The front bearing of a step motor needs something to hold its outer ring against a lip in the aluminium end bell. The bearing is a shielded 608, 22 mm outside; its outer ring's face is free from 19 mm diameter outward, and its inner ring is 12.5 mm across and turns at up to 50 rev/s.

Datum is the flange face. The bearing's face lies 4 mm behind it, and nothing may stand proud of the flange. The bell offers an M23 × 0.5 thread from the flange face to 3.2 mm deep. The 8 mm shaft passes through the middle. At assembly a press sleeve as wide as the inner ring must also pass, after this part is fitted.

Outward load: 60 N from a preload spring, plus 153 N from the rotor in a parcel knock. It is tightened from the front, with no room outside the thread for a tool. We need 6,000 a year.

A threaded ring fits the room: M23 × 0.5 outside and exactly 4 mm long, so that it ends level with the flange when it meets the bearing. It is turned from C360 brass bar, which cuts a clean fine thread and runs well in aluminium.

The bore is 13 mm, which lets the 12.5 mm press sleeve through. On the bearing side only a band from 19 to 21.6 mm diameter touches. Inside that band the face is set back 0.5 mm, so it can't rub on the shield or the inner ring.

Both thread ends have 0.7 mm chamfers, which leaves about 2.5 mm engaged, or five turns. The 213 N load spreads over roughly π × 23 × 2.5 × 0.5 = 90 mm² of thread, about 2.4 MPa.

For tightening there are two 2 mm holes, 2 mm deep, on an 18.2 mm circle. A pin spanner reaches them from the front. The ring goes in with thread locker, kept clear of the bearing, so that vibration can't unscrew it.

CAD program (FreeCAD, mm):

```python
"""Retainer."""

import FreeCAD as App
import Part
from FreeCAD import Vector

FRONT_L = 11
BEARING_W = 7
OUTER_RING_BORE = 19
FRONT_BEARING_Y = FRONT_L - BEARING_W
RETAINER_D = 23
RETAINER_BORE = 13
RETAINER_FACE_D = 21.6
PIN_HOLE_D = 2
PIN_CIRCLE = 18.2
PIN_DEPTH = 2


def section(points):
    """Half a section through the axis, as (r, z)."""
    corners = [Vector(x, 0, z) for x, z in points]
    return Part.Face(Part.makePolygon(corners + corners[:1]))


r, cut = RETAINER_D / 2, (RETAINER_D - RETAINER_FACE_D) / 2
ring = section([(RETAINER_BORE / 2, 0), (r - cut, 0), (r, cut), (r, FRONT_BEARING_Y - cut), (r - cut, FRONT_BEARING_Y), (OUTER_RING_BORE / 2, FRONT_BEARING_Y),
                (OUTER_RING_BORE / 2 - 0.5, FRONT_BEARING_Y - 0.5), (RETAINER_BORE / 2, FRONT_BEARING_Y - 0.5)]).revolve(Vector(0, 0, 0), Vector(0, 0, 1), 360)
for x in (PIN_CIRCLE / 2, -PIN_CIRCLE / 2):
    ring = ring.cut(Part.makeCylinder(PIN_HOLE_D / 2, PIN_DEPTH, Vector(x, 0, 0)))

result = ring
Part.show(result)
```
